Each end of a transfer cart has a light and sound alarm, which looks out through a window in the end skirt. It needs a support behind that skirt. Heights are measured down from a girder's underside, distances back from the skirt's inner face.
- Alarm: 0.4 kg, base 86 x 86 mm. It stands upright on its base, at 202 mm down, with its centre 38 mm back.
- Its base has two M5 threads, 44 mm apart across the cart and 9 mm deep.
- The girder's underside is flat and 280 mm wide. It begins 72 mm back, and welding to it is allowed.
- The skirt comes off for service and must not carry the alarm. Its window is 100 mm wide, centred on the alarm, and reaches from 82 to 204 mm down; the alarm's base stands 5 mm into it.
- The cart jolts over floor joints.
- Room: 100 mm wide, up to 130 mm back.
- Make 80 a year.

An L does the job: an upright leg down from the girder and a shelf forward under the alarm. The leg stands with its back 119 mm behind the skirt, well in under the girder, and is 208 mm high, which puts the shelf's top 202 mm down. The shelf is 115 mm long and ends 4 mm short of the skirt, so the skirt can come and go.

The alarm weighs little, so stiffness and welding set the 6 mm thickness. At 90 mm wide the bracket just covers the base's width. Two 6 mm holes, 44 mm apart and 81 mm from the leg's back, take M5 screws from below, with some play under the paint.

It is laser-cut from S235 with its holes and folded once. The inside radius of 8 mm ends 14 mm from the back, and the alarm's base begins at 38 mm, so it sits flat.

The model, in FreeCAD:

```python
"""Alarm bracket."""

import math

import FreeCAD as App
import Part
from FreeCAD import Vector

SIDES = (-1, 1)
SHEET_HOLE = 6  # clears M5 in painted sheet
DECK_Z = 650
DECK_T = 15
SOFFIT = DECK_Z - DECK_T
EDGE_H = 150
EDGE_T = 10
GRID_H = EDGE_H - EDGE_T
GRID_Z = SOFFIT - GRID_H
GIRDER_T = 25
GIRDER_Z = GRID_Z - GIRDER_T
ALARM_Z = 268
SHELF_T = 6
SHELF_R = 8
SHELF_L = 115
ALARM_AT, DEVICE_SCREWS = 81, 44
ALARM_SHELF = (90, SHELF_L, GIRDER_Z - ALARM_Z + SHELF_T, [(s * DEVICE_SCREWS / 2, ALARM_AT) for s in SIDES])


def shelf_bracket(width, length, height, holes):
    """An L that hangs from the girder. z = 0 is the shelf's underside, y = 0 the leg's back; y runs forward to the skirt."""
    x = -width / 2
    bend = SHELF_R + SHELF_T
    inner_mid = bend - SHELF_R * math.sqrt(0.5)
    outer_mid = bend - bend * math.sqrt(0.5)
    section = Part.Wire([
        Part.makePolygon([Vector(x, bend, 0), Vector(x, length, 0), Vector(x, length, SHELF_T), Vector(x, bend, SHELF_T)]).Edges[0],
        Part.LineSegment(Vector(x, length, 0), Vector(x, length, SHELF_T)).toShape(),
        Part.LineSegment(Vector(x, length, SHELF_T), Vector(x, bend, SHELF_T)).toShape(),
        Part.Arc(Vector(x, bend, SHELF_T), Vector(x, inner_mid, inner_mid), Vector(x, SHELF_T, bend)).toShape(),
        Part.LineSegment(Vector(x, SHELF_T, bend), Vector(x, SHELF_T, height)).toShape(),
        Part.LineSegment(Vector(x, SHELF_T, height), Vector(x, 0, height)).toShape(),
        Part.LineSegment(Vector(x, 0, height), Vector(x, 0, bend)).toShape(),
        Part.Arc(Vector(x, 0, bend), Vector(x, outer_mid, outer_mid), Vector(x, bend, 0)).toShape(),
    ])
    bracket = Part.Face(section).extrude(Vector(width, 0, 0))
    drills = [Part.makeCylinder(SHEET_HOLE / 2, SHELF_T + 2, Vector(hole_x, hole_y, -1)) for hole_x, hole_y in holes]
    return bracket.cut(drills)


result = shelf_bracket(*ALARM_SHELF)
Part.show(result)
```
